Between two belt stages that turn a robot's wrist, one short upright shaft carries a large pulley and a pinion. Heights are from the large pulley's underside.

- Large pulley from 0 to 17 mm and pinion from 17 to 33.5 mm, both with 9 mm keyed bores for a 3 mm key. A loose belt flange follows up to 37.5 mm.
- Two ball bearings with 10 mm bores and 13.8 mm inner rings, from 37.5 to 43.5 mm and from 52 to 58 mm. Both hang in one holder above the pulleys.
- Peak torque 3.2 N·m. It puts 265 N on the pinion's teeth at 25.25 mm and 110 N on the large pulley's at 8 mm. With the slack strand of each belt kept at an eighth of the tight one, the belts pull the shaft there with 340 N and 140 N, roughly opposite ways.
- Up to 630 rpm, reversing constantly.
- The arm's floor is 3 mm below the pulley.
- 150 a year.

Everything goes on from the ends, so the diameters step up toward a collar between the bearings. The pulley seats are 9.03 mm, a firm press in 9 mm bores. The bearing seats are 10.01 mm, so the lower bearing passes the pulley seat without scraping it. The collar, 12.5 mm across and 8.5 mm long, spaces the bearings and touches only their inner rings.

Just below the lower bearing the pinion's belt alone bends the 9 mm section with 340 × 12.25 = 4.2 N·m, or 58 MPa. The torque runs only between the two wheels, where it gives about 22 MPa of shear, and somewhat more at the keyway. C45 carries both with a wide margin, even with constant reversing.

One keyway, 28 mm long, runs under both wheels, so a single key passes the torque from one to the other. It ends before that bending section. A circlip groove at the lower end holds the stack against the lower bearing. The shaft projects 2.2 mm below the pulley and clears the floor by 0.8 mm. It is turned from bar, then the keyway is milled.

The part in CadQuery (millimetres):

```python
"""Intermediate shaft. z = 0 lies 10 below the large pulley's underside. Each bearing is pressed on from its own end, by its inner ring."""

import cadquery as cq

LEAD_IN, EDGE = 0.5, 0.3  # chamfers
BEARING_FIT = 0.01
HUB_PRESS = 0.03
SPLINE_SEAT = 17
NUT_FLANGE_T = 6
NUT_HEAD_H = 10
SPLINE_FACE = SPLINE_SEAT + NUT_FLANGE_T + NUT_HEAD_H
ROLL_NUT_PULLEY = dict(height=16.5, skirt=6)
SHAFT_D, SHAFT_SEAT_D, SHAFT_COLLAR_D, SHAFT_END, SHAFT_KEY = 10, 9, 12.5, 2.2, (3, 28, 1.8)
BIG_PULLEY_H = 16
BIG_PULLEY_BOSS = 1
BELT_FLANGE_H = 4
BEARING_6900 = (10, 13.8, 22, 6)
BEARING_GAP = 8.5
CLIP_9 = dict(groove=8.6, slot=1.1)  # DIN 471
PINION_Z, PINION_H = SPLINE_FACE - ROLL_NUT_PULLEY["skirt"], ROLL_NUT_PULLEY["height"]
BIG_PULLEY_Z, LOW_BEARING_Z = PINION_Z - BIG_PULLEY_BOSS - BIG_PULLEY_H, PINION_Z + PINION_H + BELT_FLANGE_H
HIGH_BEARING_Z = LOW_BEARING_Z + BEARING_6900[3] + BEARING_GAP
HOLDER_CLIP_Z = HIGH_BEARING_Z + BEARING_6900[3]


def half_section(*corners):
    """Half of a turned piece, from corners (diameter, z) or (diameter, z, chamfer)."""
    spots, points = [cq.Vector(c[0] / 2, c[1]) for c in corners], []
    for k, corner in enumerate(corners):
        near = (spots[k - 1], spots[(k + 1) % len(spots)])
        points += [spots[k] + (other - spots[k]).normalized() * corner[2] for other in near] if len(corner) > 2 else [spots[k]]
    return cq.Workplane("XZ").polyline(points).close()


SHAFT_GROOVE, SHAFT_KEY_Z = BIG_PULLEY_Z - CLIP_9["slot"], (BIG_PULLEY_Z + PINION_Z + PINION_H) / 2

hubs, journal, low = SHAFT_SEAT_D + HUB_PRESS, SHAFT_D + BEARING_FIT, BIG_PULLEY_Z - SHAFT_END
collar = (LOW_BEARING_Z + BEARING_6900[3], HIGH_BEARING_Z)

shaft = half_section(
    (0, low), (hubs, low, EDGE), (hubs, LOW_BEARING_Z), (journal, LOW_BEARING_Z + LEAD_IN),
    (journal, collar[0]), (SHAFT_COLLAR_D, collar[0]), (SHAFT_COLLAR_D, collar[1]),
    (journal, collar[1]), (journal, HOLDER_CLIP_Z, LEAD_IN), (0, HOLDER_CLIP_Z),
).revolve(360, (0, 0), (0, 1))

clip_groove = half_section(
    (CLIP_9["groove"], SHAFT_GROOVE), (SHAFT_D, SHAFT_GROOVE), (SHAFT_D, BIG_PULLEY_Z), (CLIP_9["groove"], BIG_PULLEY_Z),
).revolve(360, (0, 0), (0, 1))

keyway = (
    cq.Workplane("YZ")
    .workplane(offset=SHAFT_SEAT_D / 2 - SHAFT_KEY[2])
    .center(0, SHAFT_KEY_Z)
    .slot2D(SHAFT_KEY[1], SHAFT_KEY[0], 90)
    .extrude(SHAFT_KEY[0])
)

result = shaft.cut(clip_groove).cut(keyway)
```
